A vertical spindle hangs under the deck of a run-out tester; this part holds its bearings and keeps spilt water out. 100 a year. Datum: deck underside on the axis, up positive, mm.

Deck, 12 thick: bore Ø70 up to +3.5, O-ring chamber Ø65.5 up to +4.5, Ø60.2 above; six M5 threads on Ø85. The 60 × 2 O-ring is squeezed to 1.5.

Bearings: two 7205 (Ø52), centres 50 apart, fill −1 to −66 with their spacers. A cover clamps them from below by four M4 on Ø62.

Turning parts: shaft Ø32, widening to Ø54 above +4.5; platter underside at +16.5, with a recess Ø61 × 3.

Loads: 170 N down; 59 N of belt pull sideways at −90, plus pretension. Run-out is read 352 above the upper bearing's centre, so the seats must line up. Room: 10 to 35 °C.

An offset between the bearing seats moves the axis 352/50 = 7 times as far at the point of measurement. Both seats are therefore one Ø52 bore, cut in one pass, with flange and neck turned true to it. C45 steel expands like the bearing rings, so their fit holds from 10 to 35 °C.

- **Lip:** bored Ø46, it stops the bearings at −1.
- **Pilot:** Ø69.97 centres the part in the deck. Its top, at +3, leaves the O-ring 4.5 − 3 = 1.5 mm.
- **Neck:** Ø60 with a 2.5 mm wall, in one piece with the housing. It stands 7 mm above the deck and 2.5 mm inside the platter's recess, 0.5 mm clear of all turning parts. Spilt water would have to climb it.
- **Body:** Ø72 gives a 10 mm wall, which leaves 3 mm of steel on each side of the M4 threads.
- **Flange:** Ø98 × 9 mm, which leaves 2 mm outside the M5 heads.

The model, in CadQuery:

```python
"""Bearing housing. Origin at the flange's face; both 7205 seats are one bore. The neck stands 7 over the deck and keeps spills out."""

import cadquery as cq

PITCH = {3: 0.5, 4: 0.7, 5: 0.8, 6: 1, 8: 1.25}
TAP_DRILL = {3: 2.5, 4: 3.3, 5: 4.2, 6: 5, 8: 6.8}
CLEARANCE = {3: 3.4, 4: 4.5, 5: 5.5, 6: 6.6, 8: 9}
SPIGOT_PLAY = 0.03
EDGE = 0.5
RIM_Z = 168
DECK_T = 12
DECK_Z = RIM_Z + DECK_T
NECK_D, NECK_GAP = 60, 4.5
PLATTER_Z = DECK_Z + NECK_GAP
LABYRINTH_H, LABYRINTH_GAP = 3, 0.5  # the neck stands still, and rises into a recess in the platter
NECK_BORE, NECK_TOP = NECK_D - 5, PLATTER_Z + LABYRINTH_H - LABYRINTH_GAP
BEARING_7205 = (25, 52, 15, 33.6)
SEAT_D, BEARING_W = BEARING_7205[1:3]
SPACER_L = 35
LIP_D = 46
STACK_TOP = RIM_Z - 1
STACK_FOOT = STACK_TOP - 2 * BEARING_W - SPACER_L
CARTRIDGE_D, CARTRIDGE_FLANGE_D, CARTRIDGE_FLANGE_T, CARTRIDGE_PCD = 72, 98, 9, 85
PILOT_D, PILOT_H = 70, 3
COVER_SPIGOT = 3
COVER_PCD = 62
COVER_NIP = 0.5  # the cover stands off the housing, so that its spigot clamps the outer rings
COVER_Z = STACK_FOOT - COVER_SPIGOT
CARTRIDGE_FOOT = COVER_Z + COVER_NIP


def tap_blind(places, size, depth):
    """A thread, with its core hole two pitches deeper."""
    core = places.circle(TAP_DRILL[size] / 2).extrude(depth + 2 * PITCH[size])
    return core.union(places.circle(size / 2).extrude(depth))


def turned(*corners):
    """Solid turned about Z from (diameter, z) corners; a third number chamfers that corner."""
    points = [cq.Vector(c[0] / 2, c[1], 0) for c in corners]
    outline = []
    for i, (corner, point) in enumerate(zip(corners, points)):
        if len(corner) == 3:
            for neighbour in (points[i - 1], points[(i + 1) % len(points)]):
                outline.append(point + (neighbour - point).normalized() * corner[2])
        else:
            outline.append(point)
    return cq.Workplane("XZ").polyline(outline).close().revolve(360, (0, 0, 0), (0, 1, 0))


foot, lip, top, pilot = CARTRIDGE_FOOT - RIM_Z, STACK_TOP - RIM_Z, NECK_TOP - RIM_Z, PILOT_D - SPIGOT_PLAY
housing = turned((LIP_D, PILOT_H), (NECK_BORE, PILOT_H), (NECK_BORE, top, 0.3), (NECK_D, top, EDGE), (NECK_D, PILOT_H),
                 (pilot, PILOT_H, EDGE), (pilot, 0), (CARTRIDGE_FLANGE_D, 0, EDGE),
                 (CARTRIDGE_FLANGE_D, -CARTRIDGE_FLANGE_T, EDGE), (CARTRIDGE_D, -CARTRIDGE_FLANGE_T), (CARTRIDGE_D, foot, EDGE),
                 (SEAT_D, foot, EDGE), (SEAT_D, lip), (LIP_D, lip))
housing = housing.cut(
    cq.Workplane("XY")
    .polarArray(CARTRIDGE_PCD / 2, 0, 360, 6)
    .circle(CLEARANCE[5] / 2)
    .extrude(-CARTRIDGE_FLANGE_T)
)
cover_screws = cq.Workplane("XY", origin=(0, 0, foot)).polarArray(COVER_PCD / 2, 45, 360, 4)
housing = housing.cut(tap_blind(cover_screws, 4, 10))

result = housing
```
